This is the show front of a linen drawer in an inlaid mahogany wardrobe, 120 a year. It closes flush in an opening 1,018 wide and 240 high. Heights count from the floor of the opening.

- Drawer sides: 12 thick, outer faces 1,016 apart, from 0.5 to 235.5 high. The bottom is 6 mm plywood.
- Two swing handles, each on two M5 posts 68 apart. A post reaches 30 behind the show face and is threaded over its last 12; washer and nut take 7.
- A lock in the middle, its key 16 below the top edge and its bolt rising. The plate is 44 wide and 1.5 thick, the case 26 wide and 8 deep in all. The keyhole gets a brass lining 1 thick.
- A pale line of 1 mm veneer, 5 wide, runs round the edge of the face.

The pull reaches 150 N, perhaps all on one handle. Humidity runs from 35 to 65%, and the front must not bind.

Solid mahogany boards, joined to width, give a face that can be worked from both sides. The posts settle the thickness: 30 less 7 for washer and nut leaves 23, so I use 22.

The front is 1,016 × 236. Across the grain it grows about 236 × 0.24% × 2.5 = 1.4 mm from mid moisture, and it has 2 mm above and below.

Five dovetail sockets at each end take the pull into the sides. They are 12 deep from the inner face, so 10 mm of wood hides them in front, or 9 under the inlay. They narrow towards the inner face, so the joint can't pull out forwards. The groove for the bottom, 5 deep, runs out inside the lowest socket and stays hidden.

The handles stand 548 apart, on 5.5 mm holes. The lock is let in 8.2 deep from behind. A 1 mm rebate round the face takes the veneer line. All of it is routed: face first, then the inner side.

CAD program (CadQuery, mm):

```python
"""Drawer front."""

import cadquery as cq

WIDTH = 1150
STOCK = 22  # fronts, door frame, rails, plinth and frieze
BACK = 6
FIT, GAP = 0.2, 2  # room for glue, and in slip fits; gap round door and drawer
PILASTER, OPENING_H = 66, 240
OPENING_W = WIDTH - 2 * PILASTER
SLIDE = 0.5  # play of what runs or slips in wood
GLIDE = (12, 470, 0.5)  # PTFE tape on runners, kickers and guides
DRAWER_W = OPENING_W - 2 * (GLIDE[2] + SLIDE)
DRAWER_H = OPENING_H - GAP
SIDE_T = 12
TAILS, TAIL_PITCH, TAIL_W, TAIL_L, TAIL_T, TAIL_ANGLE = 5, 46, 38, 12, 7, 8  # lap dovetails
TAIL_Z = [DRAWER_H / 2 + (k - (TAILS - 1) / 2) * TAIL_PITCH for k in range(TAILS)]
PIN_R, SOCKET_R = 2, 4.5  # the cutters' radii in a dovetail
GROOVE_Z, GROOVE = 16, SIDE_T - TAIL_T  # for the bottom
HANDLE_X, HANDLE_Z, POST_PITCH = 274, 128, 68
POSTS = [s * HANDLE_X + t * POST_PITCH / 2 for s in (-1, 1) for t in (-1, 1)]
POST_D = 5
DRAWER_BACKSET = 16
KEYHOLE_D = 5.5
KEYHOLE_W = 3
KEYHOLE_L = 9
RIM_W = 1
LOCK_W, LOCK_T, LOCK_TAIL, LOCK_PLATE_W, LOCK_PLATE_T = 26, 8, 17, 44, 1.5
LOCK_R = 3.5
KEYHOLE_DEPTH = STOCK - LOCK_T + SLIDE
VENEER = 1
EDGE_STRING = 5
DRAWER_FIELD = (DRAWER_W, DRAWER_H - GAP, EDGE_STRING)
LOCK_SCREW = (2.5, 12)
PILOT = {5: 3.5, 4: 2.8, 3.5: 2.5, 3: 2.1, 2.9: 2.1, 2.5: 1.8}


def span(size, middle=0):
    return middle - size / 2, middle + size / 2


def board(x, y, z):
    """A squared piece of wood between two limits on each axis."""
    return (
        cq.Workplane("XY")
        .box(x[1] - x[0], y[1] - y[0], z[1] - z[0], centered=False)
        .translate((x[0], y[0], z[0]))
    )


def keyhole(z, grow=0):
    width = KEYHOLE_W + 2 * grow
    return (
        cq.Workplane("XZ", origin=(0, 0, z))
        .circle(KEYHOLE_D / 2 + grow)
        .extrude(-KEYHOLE_DEPTH)
        .pushPoints([(0, -KEYHOLE_L / 2)])
        .slot2D(KEYHOLE_L + width, width, 90)
        .extrude(-KEYHOLE_DEPTH)
    )


def lock_screws(backset):
    """Across and along the bolt, from the key."""
    return [(s * (LOCK_PLATE_W / 2 - 4), z) for s in (-1, 1) for z in (backset - 8, 9 - LOCK_TAIL)]


def lock_recess(backset):
    """Room for the plate and the case of a lock whose key lies at the origin and whose bolt goes up."""
    room = cq.Workplane("XY")
    for wide, tail, deep in ((LOCK_PLATE_W + FIT, LOCK_TAIL + FIT, LOCK_PLATE_T), (LOCK_W + 1, LOCK_W / 2 + 2, LOCK_T + FIT)):
        pocket = board(span(wide), (STOCK - deep, STOCK), (-tail, backset + 10))
        room = room.add(pocket.edges("|Y").fillet(LOCK_R))
    return room.combine()


def drawer_end(thick, z):
    """Front or back, its inner face at y = thick, with the dovetails' sockets and the groove for the bottom."""
    reach = TAIL_T + SOCKET_R
    socket = cq.Sketch().rect(TAIL_W + FIT, 2 * reach).vertices().fillet(SOCKET_R).reset()
    sockets = (
        cq.Workplane("ZX", origin=(0, thick - TAIL_L, 0))
        .pushPoints([(h, x) for x in span(DRAWER_W) for h in TAIL_Z])
        .placeSketch(socket)
        .extrude(TAIL_L, taper=TAIL_ANGLE)
    )
    return (
        board(span(DRAWER_W), (0, thick), z)
        .cut(sockets)
        .faces(">Y")
        .edges()
        .filter(lambda e: 0.1 < DRAWER_W / 2 - abs(e.Center().x) < reach)
        .fillet(PIN_R)
        .cut(board(span(DRAWER_W), (thick - GROOVE, thick), (GROOVE_Z, GROOVE_Z + BACK + FIT)))
    )


key_z = DRAWER_H - DRAWER_BACKSET
field = (
    cq.Workplane("XZ", origin=(0, 0, (DRAWER_H + GAP) / 2))
    .rect(*DRAWER_FIELD[:2])
    .rect(*[size - 2 * EDGE_STRING for size in DRAWER_FIELD[:2]])
    .extrude(-VENEER)
)
posts = (
    cq.Workplane("XZ")
    .pushPoints([(x, HANDLE_Z) for x in POSTS])
    .circle((POST_D + 0.5) / 2)
    .extrude(-STOCK)
)
pilots = (
    cq.Workplane("XZ", origin=(0, STOCK, key_z))
    .pushPoints(lock_screws(DRAWER_BACKSET))
    .circle(PILOT[LOCK_SCREW[0]] / 2)
    .extrude(LOCK_SCREW[1] + 1)
)

front = (
    drawer_end(STOCK, (GAP, DRAWER_H))
    .cut(field)  # the stringing runs along its edges
    .cut(posts)
    .cut(lock_recess(DRAWER_BACKSET).translate((0, 0, key_z)))
    .cut(pilots)
    .cut(keyhole(key_z, RIM_W))
)

result = front
```
